Air pushes this piston down to close the jaws of a sprue picker; a spring sends it back. It drives a steel wedge fixed beneath it. Measure from its lower face.

- Bore: 20 mm, stroke 14.5 mm. At the top it rests on a shoulder that leaves a 16 mm opening for the air.
- Seal: one O-ring, 17 × 1.8 mm.
- Wedge: an M5 stud that rises 5.5 mm above the lower face.
- Magnet: a ring 19 × 5.2 × 3 mm, clamped between piston and wedge. A reed switch outside the bore reads it.
- At most 14 mm long.
- Air up to 0.8 MPa; return spring up to 60 N.
- About two strokes a second at most.
- 400 a year.

The magnet has to be read from outside, so the piston should not be magnetic. It should also be light at two strokes a second. Aluminium 6061, turned and parted from bar, does both.

It is 19.92 mm across, 0.08 mm under the bore, and 12 mm long. The groove has a 16.8 mm root, which leaves 1.6 mm for the 1.8 mm cord: an 11% squeeze that seals without much drag. The groove is 2.5 mm wide and sits 1 mm above the middle, so the longer land lies below it.

A blind M5 thread, 7 mm deep, takes the stud without opening a leak through the crown. Screwing the wedge home clamps the magnet against the flat lower face.

At 0.8 MPa the air pushes with 314 mm² × 0.8 = 251 N, which goes through the magnet ring into the return spring and the wedge's shoulder, so the thread only holds the parts together.

The model, in CadQuery:

```python
"""Gripper piston."""

from math import radians, tan
import cadquery as cq

LEAD = 0.5  # lead-in chamfer on shaft ends
PITCH = 0.8  # ISO 261 coarse, M5
PISTON_D, SEAL_ROOT, SEAL_W = 20, 16.8, 2.5  # greased O-ring 17 x 1.8, squeezed 11%
GRIP_PISTON_L = 12

GRIP_SEAL_Z = GRIP_PISTON_L / 2 + 1
THREAD_D, THREAD_DEPTH = 5, 7

# Diameter and depth of the drilled hole.
core = round(THREAD_D - PITCH + 0.001, 1)
deep = THREAD_DEPTH + 3 * PITCH

piston = (
    cq.Workplane("XY")
    .circle((PISTON_D - 0.08) / 2)
    .extrude(GRIP_PISTON_L)
    .faces("<Z or >Z")
    .edges()
    .chamfer(LEAD)
)

groove = (
    cq.Workplane("XY", origin=(0, 0, GRIP_SEAL_Z - SEAL_W / 2))
    .circle(PISTON_D)
    .circle(SEAL_ROOT / 2)
    .extrude(SEAL_W)
)

thread = (
    cq.Workplane("XZ")
    .polyline(
        [
            (0, 0),
            (THREAD_D / 2, 0),
            (THREAD_D / 2, THREAD_DEPTH),
            (core / 2, THREAD_DEPTH),
            (core / 2, deep),
            (0, deep + core / 2 * tan(radians(31))),
        ]
    )
    .close()
    .revolve(360, (0, 0, 0), (0, 1, 0))
)

result = piston.cut(groove).cut(thread)
```
